- The nozzle through which hot air and oil enter a screw compressor's oil sump.
- Datum: the sump's axis at the lower end of its shell; x right, y rear.
- Shell: steel pipe, 220 outside, wall 8, with a round hole of 36.2 whose axis runs along y at x 55, z 250. The wall is therefore met at a slant.
- The discharge pipe's coupling screws in from the front. It has a G3/4 thread, 15 long, and a hexagon 32 across flats; its sealing face lies at y −130.
- Flow: 1,400 l/min of free air with about 26 l/min of oil, at 10 bar and 100 °C. The sump's safety valve opens at 14 bar.
- The oil should be thrown round the wall. At rest it stands 83 above the datum.
- Inside the shell stands the oil's dip tube, 18 outside, upright at x 42, y 55, from z 20 to the top.
- Pressure-tight for life; 400 a year.

Being 55 mm off the sump's axis, the stream sets the contents turning, and the oil collects on the wall. With the hole at x 55, not all of it gets there: the dip tube reaches to x 51 and the bore begins at x 43, so about 30% of the stream strikes the tube and splashes. The designers of the shell and of the discharge pipe are therefore asked to move the hole and the pipe's end 110 mm to the left, to x −55, where the way across is clear; the nozzle fits there unchanged. The nozzle has to carry the stream past the slanted wall first. With a length of 80 it ends at y −50, at least 21 mm inside the shell all round.

The bore is 24.5, the tapping size of G3/4, so one drill serves thread and passage; 24.75 would be 0.09 wider than the thread allows. Compressed and hot, the air then flows at about 0.0027 m³/s / 471 mm² = 5.7 m/s.

An outside diameter of 36 fits the shell's hole with 0.2 for welding. It leaves 4.8 mm of wall round the thread, where 14 bar causes only about 4 MPa. The thread is 17 deep for the coupling's 15.

S235 bar welds readily to the shell, and the plain round shape is turned in a few cuts.

The part in FreeCAD (millimetres):

```python
"""Sump inlet. The origin is the middle of the coupling's sealing face; -z here is the brief's +y, into the sump."""

import FreeCAD as App
import Part
from FreeCAD import Vector

Z, ORIGIN = Vector(0, 0, 1), Vector(0, 0, 0)
G34 = (26.44, 1.814)
CORE = {G34: 24.5}  # tapping drill; the thread allows 24.66 at most
PORT_L = {G34: 17}  # ISO 1179
SUMP_INLET_D = 36
SUMP_INLET_L = 80

inlet = Part.makeCylinder(SUMP_INLET_D / 2, SUMP_INLET_L, ORIGIN, -Z)
inlet = inlet.cut(Part.makeCylinder(CORE[G34] / 2, SUMP_INLET_L, ORIGIN, -Z))
inlet = inlet.cut(Part.makeCylinder(G34[0] / 2, PORT_L[G34], ORIGIN, -Z))

result = inlet
Part.show(result)
```
